Plates and glasses ride on a robot's open metal tray, and we want a loose mat under them that stops sliding and clatter. Staff should be able to lift it out and wash it with the dishes.

The tray measures 500 × 430 mm outside, centred on the datum. Its rims are 3 mm thick and turn up from the floor with a 4 mm inside radius, so the flat part is 486 × 416 mm. In both long rims the bend is cut away from 160 mm behind the datum to 20 mm ahead of it, up to 4.5 mm above the floor, which is 415 mm wide there. The corners have a 70 mm outside radius and no rim. The rims stand 13 mm above the floor, and the mat should leave most of that. Screw heads in the floor are flush.

The load is 13.3 kg, hot plates included. The robot brakes and starts at up to 1.5 m/s², and turns on the spot, so the push comes from any side. Food may touch the mat. Two go on each robot: 2,000 a year.

Silicone is safe with food, stands hot plates and dishwashers, and grips glazed china. To hold at 1.5 m/s² the friction has to be at least 1.5 / 9.81 = 0.15. Compression moulding forms sheet and surface pattern together.

The mat is 479 × 409 mm, 3.5 mm short of the rims' bends on each side. Moulded silicone varies by about 0.5%, here 2.4 mm, and a mat 30 °C warmer grows by another 479 × 0.00027 × 30 = 3.9 mm. Together that is 6.3 mm of the 7 mm of room, so the mat lies flat; one only 0.5 mm short on each side could climb the bends or bulge. It can shift by no more than 5 mm from the middle. Its 60 mm corners lie just over 10 mm inside the tray's open ones. At 2 mm thick it leaves 11 mm of rim.

Low ridges, 0.4 mm high and 4.4 mm wide at the foot, run 10 mm apart in overlapping fans of arcs. Straight ribs would hold a plate across them but let it slide along them; arcs cross its path whichever way the robot brakes or turns. The ridges run out into the surface at their ends and stop a few millimetres from the edge.

The model, in FreeCAD:

```python
"""Mat."""

import math
import FreeCAD as App
import Part
from FreeCAD import Vector

TRAY, LOW_TRAY = (500, 430), (480, 400)
TRAY_R = 70
MAT_T = 2
SCALE_PITCH, RIDGE_PITCH, RIDGE_W, RIDGE_H = 140, 10, 4.4, 0.4  # non-slip arcs on the mats


def ridges(length, width, r):
    """Low ridges in overlapping fans of arcs, over a rounded rectangle."""
    fans = [(j * SCALE_PITCH / 2, (i + j % 2 / 2) * SCALE_PITCH) for j in range(-5, 5) for i in range(-2, 3)]
    reach, step, arcs = 0.65 * SCALE_PITCH, 3, []
    on_mat = lambda x, y: math.hypot(max(abs(x) - length / 2 + r, 0), max(abs(y) - width / 2 + r, 0)) < r - 6
    origin, up = Vector(0, 0, 0), Vector(0, 0, 1)
    for k, (x, y) in enumerate(fans):
        for radius in range(2 * RIDGE_PITCH, int(reach), RIDGE_PITCH):
            ring = {a: (x + radius * math.cos(math.radians(a)), y + radius * math.sin(math.radians(a))) for a in range(-180, 180, step)}
            seen = [a for a, p in ring.items() if on_mat(*p) and all(math.dist(p, other) > reach + RIDGE_W for other in fans[:k])]
            corners = [Vector(radius - RIDGE_W / 2, 0, MAT_T), Vector(radius + RIDGE_W / 2, 0, MAT_T), Vector(radius, 0, MAT_T + RIDGE_H)]
            section = Part.makePolygon(corners + corners[:1])
            for a, b in zip([a for a in seen if a - step not in seen], [a for a in seen if a + step not in seen]):
                if math.radians(b - a) * radius > 20:
                    arc = Part.Face(section).revolve(origin, up, b - a)
                    arcs.append(arc.rotated(origin, up, a).translated(Vector(x, y, 0)))
                    for end, run_out in ((a, -3), (b, 3)):
                        tip = Part.makeLoft([section, Part.Vertex(radius, run_out, MAT_T)], True, True)
                        arcs.append(tip.rotated(origin, up, end).translated(Vector(x, y, 0)))
    return arcs


low = False

length, width = (size - 21 for size in (LOW_TRAY if low else TRAY))  # 3.5 short of the rims' bends on each side, for moulding spread and warmth
mat = Part.makeBox(length, width, MAT_T, Vector(-length / 2, -width / 2, 0))
mat = mat.makeFillet(TRAY_R - 10, [e for e in mat.Edges if e.BoundBox.ZLength > MAT_T / 2])
mat = mat.multiFuse(ridges(length, width, TRAY_R - 10)).removeSplitter()

result = mat
Part.show(result)
```
